A robot hand needs a soft palm surface that also closes the moving root of its thumb, comes off by hand and goes back on. Datum: wrist axis at the wrist face, x to the little finger, y out of the palm, z up.

The palm shell under it has a half width of 26 at z 16 and 32 above z 30, and a front at y 12 to 15, from z 12.5 to 67. Stud holes of about 2.2 mm, through 1.2 mm walls, are at (x, z) -19,61.8; -9,60; 1,59; 0.5,48; 0.5,36; 0.5,23; -8.5,14.1; -18,14.1; 11,61; 21,61; 12,47; 10,35; 20,35; 22,23.5; 2,14.1; 13,14.1. Five more go in from the thumb's side, through a ledge of the back shell, which is sunk for the skin there as far as y -5.9, between z 15.5 and 57. They are at (y, z) -2.9,20.5; -3.9,28.5; -3.9,36; -3.8,43; -3,50.5. A 1.2 mm groove runs along the palm shell's edge on the little finger's side. The skin also plugs five screw holes of the palm shell: 4.3 mm wide at (x, z) 7,54; 20,47; 10,23.5, and 4.6 mm wide at 25.6,40; 25.6,56.

The thumb swings 78° about x -13, y 7 and bends 50° about an axis at z 39.7, 6.8 mm out from the swing axis. As drawn it points 41° from -x toward +y and rises 21°. A groove round it, 37.6 mm from the bend axis, is 2.3 wide with a floor of 13.4 x 11.1, which lies 4.2 to 15.3 mm from the bend axis toward the belly, the thumb's underside. The thumb's motor bore, 10 mm wide and centred 11 mm from the bend axis toward the belly, opens at this groove, and a link 1.2 mm thick passes there, 2.75 mm from the middle toward the back of the hand. A wheel 14.2 across swings with it at z 18, its teeth in a window of the palm shell.

-10 to 45 °C; 2,000 a year.

One piece does both jobs, so no seam can open at the thumb's root. Silicone stays soft at -10 °C, grips smooth objects and stretches over its fastenings. It is compression moulded, with two jaws round the bellows that draw off first.

On the palm the skin is 0.9 mm thick, and 0.6 mm in the crease round the ball of the thumb. Round the thumb it becomes a bellows with a root fold and three ribs, whose folds open and close as the thumb swings and bends. At the far end of both motions it still has to stretch by an estimated fifth, which needs a life test. The bellows' wall is 0.9 mm thick as well, because the core is set back square to each of its faces. A core whose folds are only moved in by 0.9 mm, and along the thumb by 0.9 mm or, at the cuff, 1.8 mm, would leave 0.4 to 0.5 mm underneath, at the root side of each rib's crest, and on top just before the cuff. It would leave 0.6 to 0.7 mm underneath between the ribs, and at the middle rib's crest toward the back of the hand. Over the notch for the link, the cuff itself thins to 0.6 mm.

Each of the 21 studs has a 2 mm stalk and a 3 mm head that snaps behind the wall. A hem fills the groove along the little finger's side. The cuff's hole is 0.3 mm smaller than the groove's floor at each flank and at the belly, so it grips by its own tension.

Over the wheel the inside is hollowed to leave 0.4 to 0.5 mm to the teeth, which thins the skin to 0.6 mm.

CAD program (CadQuery, mm):

```python
"""Palm skin."""

import math
import cadquery as cq

DRAFT = math.tan(math.radians(0.6))
X = cq.Vector(1, 0, 0)
BACK = cq.Vector(0, -1, 0)
STUB_H = 8.5
PALM = [(11, 22, -16.1, 16.4, 2.5), (16, 26.9, -16.2, 16.3, 2.7), (20.5, 30.8, -16.2, 16, 2.8), (26, 32.2, -16.2, 15.6, 2.9), (36, 32.7, -16, 15, 3), (52, 32.7, -15.6, 14, 3.2), (66.6, 32.7, -15.2, 13.2, 3.4)]
PALM_FOOT = (STUB_H + 0.1, 19.2, -15.2, 16.1, 2.3)
SEAM_Y, BACK_FULLNESS = -0.5, 2.3
PALM_TOP = 69
TOP_FALL = {-1: 0.44, 1: 0.18}  # the top edge falls toward the palm: back shell, palm shell
PALM_WALL = 1.2
SKIN_T = 0.9
SKIN_LOW = 12.5
SKIN_LOBE = [(SEAM_Y, 57, 12), (-5, 52, 8), (-5.9, 21, 8), (SEAM_Y, 15.5)]
CREASE = [(-29, 60.6), (-23, 59.4), (-14, 56.5), (-5.5, 51.5), (-1.3, 44), (0.3, 37), (1.7, 28.5), (2.4, 23), (1.7, 18.8), (0, 16)]
CREASE_DEPTH = 0.3
BACK_BOSSES = [(-1.5, 52), (25.6, 40), (25.6, 56)]
HEM_W, HEM_INSET, HEM_ENDS = 1.2, 1.9, (18, 64.5)  # the skin's edge is turned into the groove on the little finger's side
PALM_WELLS = [(7, 54), (20, 47), (10, 23.5)]
PALM_STUDS = [(-19, 61.8), (-9, 60), (1, 59), (0.5, 48), (0.5, 36), (0.5, 23), (-8.5, 14.1), (-18, 14.1),
              (11, 61), (21, 61), (12, 47), (10, 35), (20, 35), (22, 23.5), (2, 14.1), (13, 14.1)]
LOBE_STUDS = [(-2.9, 20.5), (-3.9, 28.5), (-3.9, 36), (-3.8, 43), (-3, 50.5)]
STUD_D, STUD_HEAD_D, LEDGE_ENDS = 2, 3, (17.5, 54.5)
WINDOW_ROOM = 0.3
SKIN_ROOM = 0.5
SWING_AXIS = (-13, 7)
SWING_ANGLE = 41
THUMB_BASE = (39.7, 6.8)
THUMB_RISE = 21
THUMB_JOINT = (-9, 46)
THUMB_BELLY = -17.1
THUMB_LINK_X = 2.75
CUFF_GROOVE, CUFF_FLOOR, CUFF_GRIP, CUFF_HOOK_L = (37.6, 39.9), (6.7, -15.3, -4.2), 0.3, 2  # a groove all round: its floor on the flanks, the belly and the top
BELLOWS = [
    (0, 50, 0, 24, 12, 4, 0, 0, 3.4, 0),
    (9.5, 59.5, 6, 14.5, 19.6, 11.6, 3.4, 13.5, 3.1, 1),
    (14, 56, 11.5, 18.5, 21.2, 12.8, 2.8, 11.5, 3.1, 1),
    (14.6, 51, 13.3, 21.4, 17, 11.8, 1.5, 7.5, 3.2, 1),
    (17.6, 51, 17.2, 22.6, 16.5, 11.8, 1.5, 5.6, 3.1, 1),
    (18.4, 54.6, 18.2, 20.5, 19.2, 14.8, 1.5, 5.4, 3.1, 1.3),
    (22.3, 54.4, 22.4, 22.6, 18.4, 14, 1, 4.8, 3, 1.2),
    (22.9, 50, 23.3, 25.6, 14.5, 10.8, 1, 4.4, 3, 1),
    (25.2, 50, 26.4, 26.8, 14, 10.6, 1, 3.2, 3, 1),
    (25.8, 54, 27.3, 24.7, 16.6, 13.4, 1, 3, 3, 1),
    (28.7, 54, 31.9, 26.6, 15.4, 12.9, 1, 2.8, 3, 1.1),
    (29.3, 50.7, 32.7, 29.3, 12, 10.2, 0.8, 2.6, 3.2, 0.5),
    (31.5, 50.8, 35.4, 30.2, 11.3, 10, 0.6, 2.2, 3.3, 0.5),
    (32, 53.8, 36.2, 28.7, 13.2, 12.4, 0.6, 2, 3, 1.3),
    (35, 53.8, 39.7, 30.4, 12.6, 12.2, 0, 1, 3, 1.1),
    (36, 51.4, 40.9, 32.7, 10, 10, 0, 0, 4, 0),
    (44.1, 53.4, 50.1, 37.1, 8.8, 8.8, 0, 0, 5, 0),
]
RIB_EDGES, RIB_BLEND = (5, 6, 9, 10, 13, 14), 0.6  # the folds on each side of a rib's crest are rounded
MOTOR_SEAT = 10.03
WORM_MODULE = 0.5
WORM_D = 5.95
BEND_CENTRES = 11
SWING_TEETH = 26
SWING_Z = 18
WHEEL_FACE = 3
THROAT_DEPTH = 0.1
WORM_HELIX = math.degrees(math.asin(WORM_MODULE / WORM_D))
WORM_LEAD = math.pi * WORM_MODULE / math.cos(math.radians(WORM_HELIX))


def polar(r, angle):
    return r * math.cos(math.radians(angle)), r * math.sin(math.radians(angle))


THUMB_PLANE = cq.Plane((*SWING_AXIS, 0), (*polar(1, 270 - SWING_ANGLE), 0), (*polar(1, 180 - SWING_ANGLE), 0))
SEGMENT_PLANE = cq.Plane(cq.Location(THUMB_PLANE) * cq.Location((0, *THUMB_BASE), (1, 0, 0), -THUMB_RISE))


def arch(half, high, n, lean=0.026, count=14):
    """Points at even steps over half a superellipse, from +half to -half, with draft at its feet."""
    turns = [k * math.pi / 400 for k in range(401)]
    rise = [abs(math.sin(t)) ** (2 / n) if 0 < k < 400 else 0 for k, t in enumerate(turns)]
    fine = [cq.Vector((half - lean * abs(high) * r) * math.copysign(abs(math.cos(t)) ** (2 / n), math.cos(t)), high * r, 0) for t, r in zip(turns, rise)]
    run = [0]
    for a, b in zip(fine, fine[1:]):
        run.append(run[-1] + (b - a).Length)
    points = [fine[0]]
    for k in range(1, count):
        s = run[-1] * k / count
        i = max(j for j, length in enumerate(run) if length <= s)
        points.append(fine[i] + (fine[i + 1] - fine[i]) * ((s - run[i]) / (run[i + 1] - run[i])))
    points.append(fine[-1])
    return points, [cq.Vector(-lean * abs(high), way * high, 0).normalized() * (run[-1] / count) for way in (1, -1)]


def arch_edge(half, high, n, y, z, fall=0.0, lean=0.026):
    points, ways = arch(half, high, n, lean)
    return cq.Edge.makeSpline(
        [cq.Vector(p.x, y + p.y, z - fall * p.y) for p in points],
        tangents=[cq.Vector(w.x, w.y, -fall * w.y) for w in ways],
        parameters=[float(k) for k in range(len(points))],
        scale=False,
    )


def shut(edge):
    return cq.Wire.assembleEdges([edge, cq.Edge.makeLine(edge.endPoint(), edge.startPoint())])


def row_at(rows, at):
    """The row at that place, on curves that pass through the given rows and never overshoot them."""
    rates = [[(v - u) / (b[0] - a[0]) for u, v in zip(a, b)] for a, b in zip(rows, rows[1:])]
    slopes = [rates[0], *([2 * p * q / (p + q) if p * q > 0 else 0 for p, q in zip(a, b)] for a, b in zip(rates, rates[1:])), rates[-1]]
    if not rows[0][0] < at < rows[-1][0]:
        end = 0 if at <= rows[0][0] else -1
        return [v + s * (at - rows[end][0]) for v, s in zip(rows[end], slopes[end])]
    k = max(i for i, r in enumerate(rows) if r[0] <= at)
    h = rows[k + 1][0] - rows[k][0]
    t = (at - rows[k][0]) / h
    return [(1 + 2 * t) * (1 - t) ** 2 * a + t * (1 - t) ** 2 * h * p + t * t * (3 - 2 * t) * b + t * t * (t - 1) * h * q for a, b, p, q in zip(rows[k], rows[k + 1], slopes[k], slopes[k + 1])]


def palm_edge(z, way, inset=0.0):
    """The palm's outline at height z, on the palm side (1) or the back (-1). From the middle up it tips over to follow the top edge."""
    _, half, back, face, n = row_at(PALM, z)
    flare = row_at(PALM, z + 1.5)[1] / 3 - row_at(PALM, z - 1.5)[1] / 3
    tip = min(1, max(0, (z - 30) / (PALM[-1][0] - 30)))
    fall = TOP_FALL[way] * tip * tip * (3 - 2 * tip) if z >= PALM[0][0] else -way * 1.4 * DRAFT
    return arch_edge(half - inset * math.hypot(1, flare), (face if way > 0 else back) - SEAM_Y - way * inset, n if way > 0 else BACK_FULLNESS, SEAM_Y, z, fall)


def heights(low, high, count=24):
    return [low + (high - low) * k / count for k in range(count + 1)]


def palm_half(way, inset, low, high):
    return cq.Solid.makeLoft([shut(palm_edge(z, way, inset)) for z in heights(low, high)])


def palm_whole(inset, low, high):
    """Front and back in one body, each cut off along its own shell's top edge."""
    return cq.Workplane(obj=palm_half(1, inset, low, high)).union(palm_half(-1, inset, low, high))


def lobe():
    """Where the skin reaches round the thumb's root into the back shell."""
    corners = [(5, 62), (SEAM_Y + 0.01, 62), *SKIN_LOBE, (5, SKIN_LOBE[-1][1] - 3)]
    path = cq.Workplane("YZ", origin=(-40, 0, 0)).moveTo(*corners[0])
    for before, corner, after in zip(corners, corners[1:], [*corners[2:], corners[0]]):
        if len(corner) == 2:
            path = path.lineTo(*corner)
            continue
        # a third number rounds that corner
        p, r = cq.Vector(corner[0], corner[1], 0), corner[2]
        a = (cq.Vector(before[0], before[1], 0) - p).normalized()
        b = (cq.Vector(after[0], after[1], 0) - p).normalized()
        half = math.acos(a.dot(b)) / 2
        start, end = p + a * (r / math.tan(half)), p + b * (r / math.tan(half))
        middle = p + (a + b).normalized() * (r / math.sin(half) - r)
        path = path.lineTo(start.x, start.y).threePointArc((middle.x, middle.y), (end.x, end.y))
    return path.close().extrude(20)


def ledge_room(more=0.0):
    """What lies inside the ledge; toward the back it runs out into the shell's wall."""
    sections = []
    for z in heights(LEDGE_ENDS[0] - 1.5, LEDGE_ENDS[1] + 3, 12):
        flare = row_at(PALM, z + 1.5)[1] / 3 - row_at(PALM, z - 1.5)[1] / 3
        _, half, back, *_ = row_at(PALM, z)
        sections.append(shut(arch_edge(half - (SKIN_T + PALM_WALL + more) * math.hypot(1, flare), back - SEAM_Y - 1, BACK_FULLNESS, SEAM_Y, z)))
    return cq.Solid.makeLoft(sections)


def cone(at, y0, y1, d0, d1):
    """A boss or hole along y at (x, z), d0 across at y0 and d1 at y1."""
    return cq.Solid.makeCone(d0 / 2, d1 / 2, abs(y1 - y0), cq.Vector(at[0], y0, at[1]), cq.Vector(0, y1 - y0, 0))


def within_seam(inset):
    """What lies that far inside the seam, straight through from the back to the palm."""
    rim = [(palm_edge(z, 1, inset).startPoint().x, z) for z in heights(PALM[1][0], PALM[-1][0])]

    def section(y):
        right = [cq.Vector(x, y, z) for x, z in rim]
        left = [cq.Vector(-x, y, z) for x, z in reversed(rim)]
        return cq.Wire.assembleEdges([
            cq.Edge.makeSpline(right),
            cq.Edge.makeLine(right[-1], left[0]),
            cq.Edge.makeSpline(left),
            cq.Edge.makeLine(left[-1], right[0]),
        ])

    return cq.Solid.makeLoft([section(SEAM_Y - 2), section(SEAM_Y + 12)], True)


def hem(play=0.0):
    """The groove for the skin's edge, or with play the hem in it."""
    return (
        cq.Workplane(origin=(15, SEAM_Y + play, HEM_ENDS[0] + play))
        .box(45, HEM_W - 2 * play, HEM_ENDS[1] - HEM_ENDS[0] - 2 * play, centered=False)
        .cut(within_seam(HEM_INSET - play))
        .val()
    )


def looped(points):
    """A closed curve through points."""
    return cq.Wire.assembleEdges([cq.Edge.makeSpline(points, periodic=True, parameters=[float(k) for k in range(len(points) + 1)])])


def fold_points(row, wall=0.0, step=0):
    """Points round a fold. With wall they are moved in by it, and by step walls along the thumb."""
    top, high, bottom, low, back, palm, back_lag, palm_lag, n, rise = row
    upper = arch(1, 1, n, 0, 12)[0]
    points = []
    for p in [*upper[:-1], *(q * -1 for q in upper[:-1])]:
        k = (p.y + 1) / 2
        reach = bottom + (top - bottom) * k - (back_lag + palm_lag) / 2 * p.x**2 - (back_lag - palm_lag) / 2 * p.x + step * wall
        points.append(THUMB_PLANE.toWorldCoords(((back - palm) / 2 + ((back + palm) / 2 - wall) * p.x, low + wall + (high + rise * p.x - low - 2 * wall) * k, reach)))
    return points


def fold(row, wall=0.0, step=0):
    return looped(fold_points(row, wall, step))


def bellows():
    folds = [fold(row) for row in BELLOWS]
    sleeve = cq.Solid.makeLoft(folds, True)
    return sleeve.fillet(RIB_BLEND, [min(sleeve.Edges(), key=lambda edge: abs(edge.Length() - folds[k].Length())) for k in RIB_EDGES])


def bellows_core():
    """The inside of the bellows. Each fold lies where the walls beside it meet when both are set back square to their faces."""
    folds = [fold_points(row) for row in BELLOWS]
    ways = [p - q for q, p in zip(*folds[-2:])]
    beyond = [p + way for p, way in zip(folds[-1], ways)]
    core = [fold_points(BELLOWS[0], SKIN_T, -1)]
    for before, here, after in zip(folds, folds[1:], [*folds[2:], beyond]):
        points = []
        for k, p in enumerate(here):
            along = here[(k + 1) % len(here)] - here[k - 1]
            a, b = (wall.cross(along).normalized() for wall in (p - before[k], after[k] - p))
            points.append(p + (a + b) * (SKIN_T / (1 + a.dot(b))))
        core.append(points)
    out, end = SEGMENT_PLANE.zDir, CUFF_GROOVE[0] + 0.1  # it ends flat, so that the cuff behind it fits the groove
    core[-1] = [p - way * (((p - SEGMENT_PLANE.origin).dot(out) - end) / way.dot(out)) for p, way in zip(core[-1], ways)]
    return cq.Solid.makeLoft([looped(points) for points in core], True)


def cuff_opening(u0, v0, u1, v1, r):
    """A hole with rounded corners through the cuff, along the thumb segment."""
    return (
        cq.Workplane(origin=(u0, v0, THUMB_JOINT[1] - 10))
        .box(u1 - u0, v1 - v0, 8, centered=False)
        .edges("|Z")
        .fillet(r)
        .val()
        .moved(cq.Location(SEGMENT_PLANE))
    )


def cuff_hole():
    """Smaller than the floor of the thumb segment's groove, into which it is stretched."""
    half, belly, top = CUFF_FLOOR
    return cuff_opening(CUFF_GRIP - half, belly + CUFF_GRIP, half - CUFF_GRIP, top - CUFF_GRIP / 3, 0.5)


def cuff_hook():
    """The cuff's lip turns back into the motor's bore, round the end of the belly's wall."""
    z, length = CUFF_GROOVE[0] - CUFF_HOOK_L, CUFF_HOOK_L + 1
    band = cq.Workplane(origin=(-2.5, THUMB_BELLY, z)).box(5, CUFF_FLOOR[1] + CUFF_GRIP - THUMB_BELLY, length, centered=False)
    tongue = cq.Workplane(origin=(0, -BEND_CENTRES, z)).circle((MOTOR_SEAT - 0.1) / 2).extrude(length).intersect(band)
    return tongue.val().moved(cq.Location(SEGMENT_PLANE))


def stud(start, way, room):
    """A stalk through a shell's wall, with a mushroom head in the room behind it."""
    start = cq.Vector(*start)
    inside = cq.Edge.makeLine(start, start + way * 40).intersect(room)
    root = min((v.Center() for v in inside.Vertices()), key=lambda p: p.dot(way))
    head = cq.Solid.makeSphere(STUD_HEAD_D / 2, root + way * 0.2, way, -90, 90, 360).intersect(room)
    return cq.Solid.makeCylinder(STUD_D / 2, 5, root + way * 0.9, way * -1).fuse(head).clean()


def studs():
    room = palm_half(1, SKIN_T + PALM_WALL + 0.05, PALM_FOOT[0] + 1.4, PALM_TOP - 1.3)
    ledge = ledge_room(0.05)
    return [*(stud((x, 20, z), BACK, room) for x, z in PALM_STUDS), *(stud((-40, *at), X, ledge) for at in LOBE_STUDS)]


def teeth_room():
    """The skin is hollowed where it spans the swing wheel's window."""
    r, half = rim_radius(SWING_TEETH) + SKIN_ROOM, WHEEL_FACE / 2 + WINDOW_ROOM
    return (
        cq.Workplane("XZ", origin=(*SWING_AXIS, SWING_Z))
        .polyline([(0, -half), (r - 0.2, -half), (r, 0.8 - half), (r, half - 0.4), (r - 0.2, half), (0, half)])
        .close()
        .revolve(360, (0, 0, 0), (0, 1, 0))
    )


def skin_outside():
    return palm_whole(0, SKIN_LOW + 0.03, PALM[-1][0] - 0.03).union(bellows())


def skin_inside():
    plugs = [*(cone(at, 10, 17, 4.8, 5) for at in PALM_WELLS), *(cone(at, 8.4, 17, 5.1, 5.3) for at in BACK_BOSSES[1:])]  # squeezed a tenth in the palm shell's holes
    return (
        palm_whole(SKIN_T, SKIN_LOW - 1, PALM[-1][0] + 1)
        .cut(cq.Workplane().newObject(plugs))
        .union(bellows_core())
        .union(cuff_hole())
        .union(cuff_opening(THUMB_LINK_X - 1.1, -5, THUMB_LINK_X + 1.1, -1.15, 0.3))  # notch for the link
        .union(teeth_room())
        .cut(cq.Workplane().newObject([*studs(), hem(0.03), cuff_hook()]))
    )


def skin_edge():
    """All that lies behind the skin's edge."""
    return cq.Workplane(origin=(-50, SEAM_Y + 0.03 - 30, -5)).box(100, 30, 100, centered=False).cut(lobe())


def crease():
    """The line round the ball of the thumb; its floor follows the palm and the root of the bellows."""
    path = cq.Edge.makeSpline([cq.Vector(x, z, 0) for x, z in CREASE])
    banks = []
    for way in (1, -1):
        bank = [path.positionAt(k / 16) + path.tangentAt(k / 16).cross(cq.Vector(0, 0, way * 0.35)) for k in range(17)]
        banks.append([(p.x, p.y) for p in bank])
    root = cq.Solid.makeLoft([fold(row, CREASE_DEPTH, step) for row, step in zip(BELLOWS, (-1, 0, -1))], True)
    return (
        cq.Workplane("XZ", origin=(0, 18, 0))
        .spline(banks[0])
        .lineTo(*banks[1][-1])
        .spline(banks[1][-2::-1], includeCurrent=True)
        .close()
        .extrude(13)
        .cut(palm_half(1, CREASE_DEPTH, SKIN_LOW, PALM[-1][0]))
        .cut(root)
    )


def pitch_radius(teeth):
    return WORM_LEAD * teeth / (2 * math.pi)


def rim_radius(teeth):
    return pitch_radius(teeth) + WORM_MODULE + THROAT_DEPTH


result = skin_outside().cut(skin_inside()).cut(skin_edge()).cut(crease())
```
